Four of these strips frame the plywood core of a table top and form the edge that players see and touch. The core is 576 mm square and 18 mm thick, and the finished top is 620 mm square, with the strips meeting at its corners. From the underside, the core's edge has a groove between heights 5.9 and 12.1 mm, 8.5 mm deep. Mahogany veneer, 1 mm thick, will be glued over the core and on over the strip, up to 14 mm from the outer edge. The apron frame below supports the top to within 18 mm of that edge, where a hand 80 mm wide may press with 300 N. Humidity swings between 30 and 65%; 160 strips are needed a year.

A moulding cut in plywood would show its layers, so the strip is solid mahogany, like the veneer. At 22 mm wide it moves only about 0.2 to 0.3 mm across the grain, little enough for the mitres.

A tongue 6 mm thick and 8 mm long fits the core's groove with room for glue. A hand on the outer edge levers 300 x 18 / 8 = 675 N onto its middle, and over 80 x 6 mm that is 1.4 MPa of shear.

The inner 8 mm of the top face stays flat at 18 mm, so the veneer covers the joint. Outside it the edge steps down through a 6 mm cove and a 3 mm flat to a 5 mm nose. These suit stock cutters, and tongue and moulding are routed in one set-up, which keeps them in line. The lower edge is rounded to 1.5 mm for the fingers. The ends are sawn at 45°.

The model, in CadQuery:

```python
"""Lipping. The table's edge is y = 0."""

import cadquery as cq

TOP = 620
TOP_T = 19
EDGE_R, COVE_R, NOSE_R, MOULDING = 1.5, 6, 5, 14
VENEER_T, LIP_W, LIP_TONGUE, LIP_TONGUE_T = 1, 22, 8, 6
CORE_T = TOP_T - VENEER_T
COVE_Z = CORE_T - COVE_R


def mitre(half):
    """The prism to intersect with a piece that lies along X, so that both ends are cut at 45 degrees; the cuts meet y = 0 at x = -half and half."""
    return cq.Workplane("XY").polyline([(-half, 0), (half, 0), (0, half)]).close().extrude(CORE_T)


lipping = (
    cq.Workplane("YZ")
    .moveTo(EDGE_R, 0)
    .radiusArc((0, EDGE_R), EDGE_R)
    .lineTo(0, COVE_Z - NOSE_R)
    .radiusArc((NOSE_R, COVE_Z), NOSE_R)
    .lineTo(MOULDING - COVE_R, COVE_Z)
    .radiusArc((MOULDING, CORE_T), -COVE_R)
    .lineTo(LIP_W, CORE_T)
    .lineTo(LIP_W, (CORE_T + LIP_TONGUE_T) / 2)
    .lineTo(LIP_W + LIP_TONGUE, (CORE_T + LIP_TONGUE_T) / 2)
    .lineTo(LIP_W + LIP_TONGUE, (CORE_T - LIP_TONGUE_T) / 2)
    .lineTo(LIP_W, (CORE_T - LIP_TONGUE_T) / 2)
    .lineTo(LIP_W, 0)
    .close()
    .extrude(TOP / 2, both=True)
    .intersect(mitre(TOP / 2))
)

result = lipping
```
